Each limb of a three-phase reactor's core is a column of three equal blocks, with thin insulating spacers as air gaps. Design the block.

- It carries a 50 Hz flux of 3.14 mWb at the peak, running vertically. Keep it below 1.2 T, so that a 50 % overload doesn't saturate it.
- The yokes above and below are 130 mm apart and 77 mm deep. Three blocks and four gaps of 1 mm fill that height.
- The coil's tube round the limb is 41 mm wide and 85 mm deep inside. Leave enough play at each side for the tube to slide on, and at least 3 mm at front and rear for wedges.
- Clamping and magnetic pull press the column with up to 4.6 kN.
- Insulation nearby is rated for 155 °C.
- 18,000 blocks a year.

Solid steel would heat up in a 50 Hz flux, so the block is a bonded stack of 0.5 mm electrical steel. At 18,000 blocks of about 150 laminations each, a pierce-and-crop tool on strip is the natural process, and it wants a plain rectangle.

The block is 40 mm wide, 77 mm deep and 42 mm high. The width leaves 0.5 mm a side in the tube, the depth matches the yokes, and three heights with four gaps make 130 mm.

The laminations stand upright and are stacked front to back, so the flux runs along them and not across their insulation. With 96 % of the section as steel, the density is 3.14 mWb / (0.96 x 40 x 77 mm²) = 1.06 T. A 50 % overload brings it to about 1.6 T.

Pressure is low: 4,600 / 3,080 = 1.5 MPa. The block therefore needs no holes or bolts, and its whole section stays free for flux.

CAD program (OpenSCAD, mm):

```openscad
// Limb block.

$fn = 96;

LIMB_W = 40;
STACK = 77;
BLOCK_H = 42;
length = LIMB_W;
width = STACK;
height = BLOCK_H;

linear_extrude(height = height)
    square([length, width], center = true);
```
